A positioner frame has two parallel rails of 76.2 x 101.6 x 3.2 mm box tube, standing on edge with 7 mm corners. The clear gap between them is 219.8 mm. Under each of its two posts, a pair of members must tie the rails together and support a deck that lies flush on the rails' top faces.

From the post's centre, the outer face of each member lies 158 mm along the rails. The post is 190.5 mm square, and its walls should stand over the members. Near each end of the frame a foot, 88 mm wide, crosses under the rails and under the end member of the pair, from 44 to 132 mm from the post's centre.

Each pair carries 3 kN downward and a 1,020 N m couple about the rails' direction, reversing as the table turns. The frame stands indoors. Four go into each machine, so 600 a year.

The deck must lie flush, so the member is as high as the rails: 101.6 mm. I saw it from 76.2 x 101.6 x 3.2 mm S235 box tube, which also avoids stocking another bar.

Its length is the clear gap, 219.8 mm, with both ends cut square. They butt on the sides of the rails without coping. At top and bottom the rails' rounded corners leave a groove up to 7 mm wide, which the weld has to fill. The foot would hide 50 mm of the end member's bottom groove, so the members are welded in before the feet. The weld is ground flush where the deck and the feet will lie.

With the outer face at 158 mm, the 76.2 mm width reaches inward to 81.8 mm. The post's wall, at about 92 mm, therefore stands over the tube.

The load is light for this section. Half the couple bends one member with about 255 N m and half the weight with 82 N m. On some 31,000 mm³ that is 11 MPa. The closed tube also resists twisting, which an open channel would do poorly.

CAD program (build123d, mm):

```python
"""Cross member, drawn on end: z runs along its length from one sawn end, x along the frame's rails, and y is up in the frame."""

import math
from collections import namedtuple
from build123d import *

def top(x=0, y=0, z=0):
    return Plane((x, y, z), (1, 0, 0), (0, 0, 1))


def right(x=0, y=0, z=0):
    return Plane((x, y, z), (1, 0, 0), (0, -1, 0))


def front(x=0, y=0, z=0):
    return Plane((x, y, z), (0, 1, 0), (1, 0, 0))


def rect(u0, u1, v0, v1, radius=0):
    return [(u0, v0, radius), (u1, v0, radius), (u1, v1, radius), (u0, v1, radius)]


def inset(corners, by):
    """The same anticlockwise outline, moved inward."""
    moved = []
    for before, (u, v, radius), after in zip(corners[-1:] + corners, corners, corners[1:] + corners):
        a, b = Vector(u - before[0], v - before[1]).normalized(), Vector(after[0] - u, after[1] - v).normalized()
        shift = Vector(-a.Y - b.Y, a.X + b.X) * (by / (1 + a.dot(b)))
        moved.append((u + shift.X, v + shift.Y, radius - math.copysign(by, a.cross(b).Z)))
    return moved


ADD, CUT = Mode.ADD, Mode.SUBTRACT
ALONG = {"x": (1, 0, 0), "y": (0, 1, 0), "z": (0, 0, 1)}


def across(axis, at):
    return {"x": front(x=at), "y": right(y=at), "z": top(z=at)}[axis]


def outline(corners, plane=Plane.XY):
    with BuildSketch(plane, mode=Mode.PRIVATE) as sketch:
        with BuildLine():
            Polyline(*[corner[:2] for corner in corners], close=True)
        make_face()
        for u, v, *radius in corners:
            if any(radius):
                fillet(sketch.vertices().sort_by_distance((u, v, 0))[0], radius[0])
    return sketch.sketch


def broken(solid, axis, edge):
    """Rounds the rims of an extrusion: one radius for both ends, or (low end, high end)."""
    for end, radius in zip((0, -1), edge if isinstance(edge, tuple) else (edge, edge)):
        if radius:
            solid = solid.fillet(radius, solid.faces().sort_by(Axis((0, 0, 0), ALONG[axis]))[end].edges())
    return solid


def slab(axis, corners, start, end, edge=0, mode=ADD):
    solid = extrude(outline(corners, across(axis, start)), amount=end - start, dir=ALONG[axis], mode=Mode.PRIVATE).solid()
    add(broken(solid, axis, edge), mode=mode)


def drums(axis, places, d, start, end, edge=0, mode=ADD):
    with BuildSketch(across(axis, start), mode=Mode.PRIVATE) as sketch:
        with Locations(*places):
            Circle(d / 2)
    solids = extrude(sketch.sketch, amount=end - start, dir=ALONG[axis], mode=Mode.PRIVATE).solids()
    add([broken(solid, axis, edge) for solid in solids], mode=mode)


def flat_piece(corners, thickness, holes=(), windows=()):
    """An outline extruded along z, less round holes as (places, diameter) and windows; here the one window is the tube's inside."""
    with BuildPart() as piece:
        slab("z", corners, 0, thickness)
        for window in windows:
            slab("z", window, 0, thickness, mode=CUT)
        for places, d in holes:
            drums("z", places, d, 0, thickness, mode=CUT)
    return piece.part


Tube = namedtuple("Tube", "wide high wall corner")
RAIL = Tube(76.2, 101.6, 3.2, 7)
RAIL_X = 148
CROSS_L = 2 * RAIL_X - RAIL.wide
tube = RAIL
length = CROSS_L

half_w, half_h = tube.wide / 2, tube.high / 2
outside = rect(-half_w, half_w, -half_h, half_h, tube.corner)

result = flat_piece(outside, length, windows=[inset(outside, tube.wall)])
```
